Three of these rings, stacked, show the fixed volume of a pipette through a window 6.8 mm wide. One digit is marked on the outside of each ring afterwards. We need 60,000 a year, all alike before marking.

The stack stands on a retainer whose top has a notch at the back, 2.5 mm wide, 1.3 mm deep and open through the wall. A fixed ledge lies 19.0 mm above the retainer. The surrounding bore is 15.6 mm at the ledge and 15.95 mm at the retainer. A piston head 10 mm in diameter slides through the middle and must not touch.

No ring may turn against the next or against the retainer, even when the pipette is shaken. There is no other load. The rings go through steam at 121 °C.

Nothing loads the ring, so black PP is enough, and one two-plate mould makes all three positions.

Each ring is 6.2 mm high. Three take 18.6 of the 19.0 mm, leaving 0.4 mm so that the stack is never clamped. The outside is 15.4 mm, which slides into the narrow end of the bore. The 11.6 mm bore leaves 0.8 mm all round the piston head.

A dog 2.4 mm wide and 1.2 mm long hangs from the lower face. A matching notch is cut in the top, at the same angle. The lowest ring keys to the retainer and each ring above keys to its neighbour. If the stack rises by its full 0.4 mm of play, 0.8 mm of dog is still engaged.

Inside and outside have 0.5° of draft, and the dog has 2°. The mould parts at the lower face, so the digit's face carries no seam.

The part in FreeCAD (millimetres):

```python
"""Digit ring."""

from math import radians, tan

import FreeCAD as App
import Part
from FreeCAD import Vector

DRAFT = 0.5
LEAN = tan(radians(DRAFT))
RING_L = 6.2
RING_R = 7.7
RING_BORE_R = 5.8
DOG_W = 2.4
DOG_L = 1.2


def rectangle(width, depth, y, z):
    """A closed wire, level at height z and centred on (0, y)."""
    x0, x1 = -width / 2, width / 2
    y0, y1 = y - depth / 2, y + depth / 2
    return Part.makePolygon(
        [Vector(x0, y0, z), Vector(x1, y0, z), Vector(x1, y1, z), Vector(x0, y1, z), Vector(x0, y0, z)]
    )


def dog_notch():
    """At the back of a ring's or the retainer's top: it takes the next ring's dog, which holds the digits at 100."""
    width = DOG_W + 0.1
    depth = DOG_L + 0.1
    return Part.makeBox(width, RING_R, 2 * depth, Vector(-width / 2, RING_R / 2, -depth))


lean = RING_L * LEAN
ring = Part.makeCone(RING_R, RING_R - lean, RING_L)
ring = ring.cut(Part.makeCone(RING_BORE_R + lean, RING_BORE_R, RING_L))

dog_y = (RING_R + RING_BORE_R) / 2
dog_d = RING_R - RING_BORE_R - 0.5
taper = 2 * DOG_L * tan(radians(2))
dog = Part.makeLoft(
    [rectangle(DOG_W - taper, dog_d - taper, dog_y, -DOG_L), rectangle(DOG_W, dog_d, dog_y, 0)],
    True,
    True,
)

part = ring.fuse(dog).removeSplitter()
result = part.cut(dog_notch().translated(Vector(0, 0, RING_L)))
Part.show(result)
```
